- Two of these surround the ball nut of an electric linear actuator. They guide it in a keyed liner and stop it turning.
- Datum: the nut's rear face; distances run forward.
- Nut: 32.5 mm in diameter, to 30 mm. Carrier: 38 mm in diameter, from 30 to 52 mm, with a 7 mm cross hole at 46 mm.
- Liner: anodised aluminium, bore 43.4 mm. Two opposite keys, 3 mm wide with 0.4 mm corners, reach in to 19.6 mm from the axis, 90° from the cross hole.
- Torque: up to 6.8 N m from carrier to keys, or about 165 N per key.
- Sideways support: at full stroke the rod's front guide is centred 64 mm ahead of the datum. The rod should wobble as little as possible.
- Fitted from the side, after nut and carrier are joined.
- 20,000 cycles of 350 mm each way, in grease, −30 to +70 °C.
- 40,000 a year.

Each slider is half a ring, so it can be laid on from the side once nut and carrier are joined. I mould it in acetal, which slides well on anodised aluminium, and both halves come from one tool.

A hollow peg, 6.96 mm thick, enters the carrier's cross hole. It pulls the slider along and carries the torque: 3.4 N m / 0.0167 m = 204 N on 31.3 mm², or 6.5 MPa. The flat edges run beside the keys with 0.2 mm of play. Their whole length of nearly 52 mm shares the 165 N, at under 3 MPa. With sharp outer corners it wouldn't: those of the rear 13 mm would meet the 0.4 mm fillets at the keys' roots after about 0.1 mm, half the play, and take the load first. So these corners have a 0.5 mm chamfer along the rear 16 mm. That leaves about 57 mm² on each key, or 2.9 MPa.

Only the rear 13 mm bears on the liner's bore, with 0.15 mm of play. That puts the bearing 57 mm behind the rod's guide at full stroke. At the slider's front end it would be only about 19 mm behind, and the rod would wobble far more.

The nut is thinner than the carrier, so three ribs reach in to support that land. Solid, it would be 5.3 mm thick beside walls of about 2.5 mm, and would sink.

The model, in CadQuery:

```python
"""Slider. Half of a guide ring round nut and carrier. Its peg sits in the carrier and its edges run on the liner's keys; y lies along the screw and z points outward."""

import math

import cadquery as cq

NUT_D = 32.5
NUT_BODY = 30
CARRIER_D = 38
CARRIER_BODY = 22
PEG_AT = 16
PEG_D = 7
PEG_L = 4.5
SLIDER_L, SLIDER_LAND, SLIDER_PLAY, SLIDER_RIBS = NUT_BODY + CARRIER_BODY, 13, 0.15, (2, 6.5, 11)
LINER_D = 46.4
LINER_BORE = 43.4
KEY_W = 3
CORNER_CUT = 0.5  # chamfer that clears the fillets at the keys' roots

land, bore, peg = LINER_BORE / 2 - SLIDER_PLAY, CARRIER_D / 2 + 0.05, (0, NUT_BODY + PEG_AT)

ring = (
    cq.Workplane("XY")
    .polyline([
        (bore, 0),
        (land, 0),
        (land, SLIDER_LAND),
        (land - 0.3, SLIDER_LAND + 3),
        (land - 0.3, SLIDER_L - 3),
        (land - 1, SLIDER_L),
        (bore, SLIDER_L),
    ])
    .close()
    .revolve(360, (0, 0, 0), (0, 1, 0))
)

rib_root, rib_tip = bore + 0.5, NUT_D / 2 + 0.02
root_half = 2.4 / 2
tip_half = root_half - (rib_root - rib_tip) / math.tan(math.radians(85))
for y in SLIDER_RIBS:
    rib = (
        cq.Workplane("XY")
        .polyline([
            (rib_root, y - root_half),
            (rib_root, y + root_half),
            (rib_tip, y + tip_half),
            (rib_tip, y - tip_half),
        ])
        .close()
        .revolve(360, (0, 0, 0), (0, 1, 0))
    )
    ring = ring.union(rib)

half = (
    cq.Workplane("XY", origin=(0, (SLIDER_L - 0.2) / 2, KEY_W / 2 + 0.2))
    .rect(2 * LINER_D, SLIDER_L - 0.2)
    .extrude(land, taper=0.6)
)
# Chamfers on the outer corners, along the land and the ramp in front of it
edge = KEY_W / 2 + 0.2
corner = math.sqrt(land ** 2 - edge ** 2)
for side in (1, -1):
    chamfer = (
        cq.Workplane("XZ", origin=(0, -1, edge))
        .polyline([
            (side * (corner - 2 * CORNER_CUT), -CORNER_CUT),
            (side * (corner + CORNER_CUT), -CORNER_CUT),
            (side * (corner + CORNER_CUT), 2 * CORNER_CUT),
        ])
        .close()
        .extrude(-(SLIDER_LAND + 3) - 1)
    )
    half = half.cut(chamfer)
pin = (
    cq.Workplane("XY", origin=(*peg, bore + 0.5))
    .circle((PEG_D - 0.04) / 2)
    .extrude(-PEG_L - 0.5, taper=0.5)
)
recess = (
    cq.Workplane("XY", origin=(*peg, land))
    .circle((PEG_D - 4) / 2)
    .extrude(-PEG_L, taper=1)
)

result = ring.intersect(half).union(pin).cut(recess)
```
